Ten a year are needed of a bar that joins the floor of a camera head to its sheet-metal hood, one at each side. Positions run along the floor from the head's tilt axis, + to the rear; heights are from the floor's upper face.

- Floor: 4 mm plate, with holes for M4 × 12 screws from below at −68, 0 and +70, 4 mm in from the hood's inner face.
- Hood: 2 mm sheet, held by M5 × 10 screws with 1 mm washers at −57, +11 and +67, height 23.
- On one side only, the hood also has an M4 stud at −76, height 6, and an M3 screw at +77, height 4. The same bar should serve both sides.
- Free room: −88 to +82 along, 12 mm inward from the hood.
- The floor's load is up to 2 kg, half on each bar.
- The head should be light. Damp air.

Ten newtons a bar is nothing; the threads decide the size. With the floor's screws 4 mm from the hood, a bar 8 mm thick has them on its middle line. It also gives the M5 screws, which reach 7 mm past washer and sheet, a full thread. A height of 30 mm leaves 7 mm above their middle.

So I saw 8 × 30 flat bar in 6061 to 165 mm and drill and tap it in a jig. Nothing else needs machining.

All side holes go right through. Turned end for end the pattern wouldn't match, but shifted across it does, so one piece fits left and right. The M4 and M3 threads are simply unused on one side.

Four 18 mm holes between the screws take 22 g out of 107 g, and at least 7 mm of metal stays between them and the M5 threads.

CAD program (CadQuery, mm):

```python
"""Side bar. It stands on z = 0, the floor's upper face; the negative heights among the constants are from the tilt axis."""

import cadquery as cq

DOWN = (0, 0, -1)
PITCH = {2: 0.4, 2.5: 0.45, 3: 0.5, 4: 0.7, 5: 0.8, 6: 1, 8: 1.25}
CORE = {3: 2.5, 4: 3.3, 5: 4.2, 6: 5, 8: 6.8}  # tap drills
THREAD = {3: 7, 4: 9.5, 6: 19}  # depths of blind threads
SHEET = 2  # aluminium sheet; bent at a radius of one thickness
HEAD_LOW = -124
FLOOR_T = 4
FLOOR_Z = HEAD_LOW + SHEET + FLOOR_T  # its top
BAR_X, BAR_T, BAR_H, BAR_SCREW_X = (-84, 81), 8, 30, (-68, 0, 70)
BAR_LIGHTS, BAR_LIGHT_D = (-39, -17, 29, 50), 18
HOOD_SCREW_X = (-57, 11, 67)
HOOD_SCREW_Z = -95
THUMB_NUT_AT = (-76, -112)
CORNER_SCREW_AT = (77, -114)


def tapped(points, d, depth=None):
    """A blind tapped hole at each of the points, drilled three pitches deeper than its thread."""
    depth = depth or THREAD[d]
    return points.cboreHole(CORE[d], d, depth, depth + 3 * PITCH[d])


underside = cq.Workplane(cq.Plane(origin=(0, 0, 0), xDir=(1, 0, 0), normal=DOWN))
front = cq.Workplane("XZ", origin=(0, -BAR_T / 2, 0))

bar = cq.Workplane("XY", origin=(sum(BAR_X) / 2, 0, 0)).box(
    BAR_X[1] - BAR_X[0], BAR_T, BAR_H, centered=(True, True, False)
)
bar = tapped(bar.copyWorkplane(underside).pushPoints([(x, 0) for x in BAR_SCREW_X]), 4)
bar = (
    bar.copyWorkplane(front)
    .pushPoints([(x, HOOD_SCREW_Z - FLOOR_Z) for x in HOOD_SCREW_X])
    .hole(5)
)
for (x, z), d in ((THUMB_NUT_AT, 4), (CORNER_SCREW_AT, 3)):
    bar = bar.copyWorkplane(front).pushPoints([(x, z - FLOOR_Z)]).hole(d)
bar = (
    bar.copyWorkplane(front)
    .pushPoints([(x, BAR_H / 2) for x in BAR_LIGHTS])
    .hole(BAR_LIGHT_D)
)

result = bar
```
